A drain valve stands on a plastic panel inside an acid cabinet, and this piece ties the two together, filling the 6 mm between them. All positions are from the valve's axis. The valve's body is 66 mm square with 17 mm corner radii, and has M4 holes 15 mm deep at ±16, ±24 for screws 16 mm long. The panel has M5 threads at ±32, ±32, which must be reached from the front with the valve in place. Behind the body lie two upright steel bars, 43 × 9 mm and 5 mm thick with round ends, at ±28; they must not fall out or turn when the valve is dismantled. The handle may put 5 N m on the valve. Vapour and splashes reach it at up to 40 °C. 40 are made a year.

Nothing here is hot or heavily loaded: 5 N m on four screws 45 mm from the axis is 28 N each. Polypropylene sheet stands the vapour, and a router makes the whole plate at 6 mm thickness.

The outline is 76 mm square, 5 mm beyond the body on each side. That takes in the M5 holes, which lie beside the body's rounded corners, where a key reaches them from the front.

The M4 screws come from behind. Their countersinks lie at the bottom of 11 mm pockets 2.5 mm deep, so the heads clear the panel and the 16 mm screws get 12.5 mm of thread in the body in place of 10 mm.

Two slots, 9.4 mm wide, go right through and hold the bars against turning. Once the plate is on the panel, body and panel shut the bars in, with 1 mm to spare.

The model, in OpenSCAD:

```openscad
// Drain base. The valve's axis is z, toward the front, and y is up; z = 0 is the middle of the valve's tubes, 25 mm in front of the panel.

$fn = 96;

CLEARANCE_M4 = 4.5;  // ISO 273 holes, by the screw's thread
CLEARANCE_M5 = 5.5;
COUNTERSINK = 8.96;  // ISO 10642 M4
LINE_Y = 170;
PANEL_Y = 195;
BASE_Z = LINE_Y - PANEL_Y;
BASE_T = 6;
HEAD_BORE = 11;
HEAD_SINK = 2.5;
TIE_X = 28;  // middle of each steel bar; its round ends are centred at TIE_Y above and below
TIE_Y = 17;
NUT_BAR_SLOT = 9.4;
DRAIN_BASE = 76;
DRAIN_CORNER = 7;
DRAIN_BOLTS = [for (y = [24, -24], x = [-16, 16]) [x, y]];  // base to body
DRAIN_FEET = [for (y = [32, -32], x = [-32, 32]) [x, y]];
eps = 0.01;

module outline() {
    offset(r = DRAIN_CORNER)
        square(DRAIN_BASE - 2 * DRAIN_CORNER, center = true);
}

module nut_bar_slot() {
    hull()
        for (y = [-TIE_Y, TIE_Y])
            translate([0, y]) circle(d = NUT_BAR_SLOT);
}

// Head bore, 90 degree countersink and clearance hole, from the back face up.
module bolt_hole() {
    r = CLEARANCE_M4 / 2;
    sink_r = COUNTERSINK / 2;
    rotate_extrude()
        polygon([
            [0, -eps],
            [HEAD_BORE / 2, -eps],
            [HEAD_BORE / 2, HEAD_SINK],
            [sink_r, HEAD_SINK],
            [r, HEAD_SINK + sink_r - r],
            [r, BASE_T + eps],
            [0, BASE_T + eps]
        ]);
}

// A plate that is screwed to a body from behind and to the panel from the front.
module valve_base(bolts, feet) {
    translate([0, 0, BASE_Z])
        difference() {
            linear_extrude(BASE_T)
                difference() {
                    outline();
                    for (p = feet)
                        translate(p) circle(d = CLEARANCE_M5);
                    for (x = [-TIE_X, TIE_X])
                        translate([x, 0]) nut_bar_slot();
                }
            for (p = bolts)
                translate(p) bolt_hole();
        }
}

valve_base(DRAIN_BOLTS, DRAIN_FEET);
```
